- Driven end of a 1.2 m roller brush on a washing robot: joins the brush's tube to its bearing and chain sprocket.
- Distances run outward from the tube's end.
- Tube: 30 mm square, 2 mm wall, with a 6.1 mm cross hole 12 mm inside its end for an M6 bolt.
- Bearing: 6004 (20 x 42 x 12), from 9 to 21. It is fixed endways, and the tube's length varies a little.
- Sprocket: 14 mm bore, 25 long, from 46.85 to 71.85, with a 5 mm DIN 6885 key 20 long. The chain runs at 49.5 on a 22.9 mm radius.
- Torque 4.3 N m, 7 at peak, at 370 rpm.
- In spray all day.
- 60 a year.

At peak the chain pulls with 7 / 0.0229 = 306 N, 34.5 mm outside the bearing's middle. That is 10.6 N m, or 13 MPa in the 20 mm seat, so the bearing and sprocket bores set the diameters, not strength.

It is one turned piece of 303 stainless, stepped down outward so that bearing and sprocket go on from one end. The bearing is pressed on, as its k5 seat is drawn 0.012 mm over the bore; the sprocket slides on. A 25 mm neck stops the bearing at 9 mm, and the step from 20 to 14 stops the sprocket. The keyway is milled 3 mm deep.

Inside the tube a round spigot of 25.8 mm, 30 long, centres it in the 26 mm square. The cross bolt carries the torque: 7 N m over 28 mm is 250 N a wall, or 21 MPa on the tube. The stub's cross hole is 7 mm and its collar stands 0.5 mm off the tube, so it can settle endways before the bolt is tightened.

The model, in CadQuery:

```python
"""Drive stub. Ends in a 14 mm seat with a DIN 6885 keyway for the sprocket"""

import cadquery as cq

BEARING = {"6001": (12, 28, 8), "6004": (20, 42, 12), "6005": (25, 47, 12)}  # bore, outside, width
SEAT_GRIP = 0.012
GEAR_SHAFT_D = 14
KEY_W = 5
KEY_SINK = 3
CHAIN_KEY_L = 20
HOOD_Y = 625
END_T = 8
END_IN = HOOD_Y - END_T
BOSS_BEARING_AT = 2
BRUSH_TUBE, BRUSH_TUBE_WALL, BRUSH_TUBE_Y, BRUSH_BOLT_IN = 30, 2, 594, 12
STUB_SPIGOT_D, STUB_SPIGOT_L, STUB_NECK_D = BRUSH_TUBE - 2 * BRUSH_TUBE_WALL - 0.2, 30, 25
STUB_HOLE, STUB_FLOAT = 7, 0.5  # each stub settles along the tube before its bolt is tightened
DRIVE_SEAT_AT = END_IN - BOSS_BEARING_AT - BEARING["6004"][2] - BRUSH_TUBE_Y
SPROCKET_T = 5.3
SPROCKET_L = 25
CHAIN_Y = 643.5
SPROCKET_AT = CHAIN_Y - SPROCKET_T / 2 - BRUSH_TUBE_Y
CHAIN_KEY_Y = CHAIN_Y + 10

STUB_SEAT = BEARING["6004"][0] + SEAT_GRIP


def stub_shaft(seat_at):
    """A brush stub from its spigot to its bearing's shoulder; z = 0 is the tube's end."""
    bolt_hole = (
        cq.Workplane("XZ", origin=(0, 0, -BRUSH_BOLT_IN))
        .circle(STUB_HOLE / 2)
        .extrude(BRUSH_TUBE, both=True)
    )
    return (
        cq.Workplane("XY", origin=(0, 0, -STUB_SPIGOT_L))
        .circle(STUB_SPIGOT_D / 2)
        .extrude(STUB_SPIGOT_L + STUB_FLOAT)
        .faces("<Z").edges().chamfer(1)
        .faces(">Z").workplane()
        .circle((BRUSH_TUBE - 1) / 2)
        .extrude(3 - STUB_FLOAT)
        .faces(">Z").edges().chamfer(0.5)
        .faces(">Z").workplane()
        .circle(STUB_NECK_D / 2)
        .extrude(seat_at - 3)
        .faces(">Z").edges().chamfer(0.3)
        .cut(bolt_hole)
    )


seat, d = STUB_SEAT, GEAR_SHAFT_D - 0.02
keyway = (
    cq.Workplane("YZ", origin=(GEAR_SHAFT_D / 2 - KEY_SINK, 0, CHAIN_KEY_Y - BRUSH_TUBE_Y))
    .slot2D(CHAIN_KEY_L, KEY_W, 90)
    .extrude(KEY_W)
)
stub = (
    stub_shaft(DRIVE_SEAT_AT)
    .faces(">Z").workplane(origin=(0, 0, 0))
    .circle(seat / 2)
    .extrude(SPROCKET_AT - DRIVE_SEAT_AT)
    .faces(">Z").edges().chamfer(0.8)
    .faces(">Z").workplane(origin=(0, 0, 0))
    .circle(d / 2)
    .extrude(SPROCKET_L)
    .faces(">Z").edges().chamfer(0.6)
    .cut(keyway)
)

result = stub
```
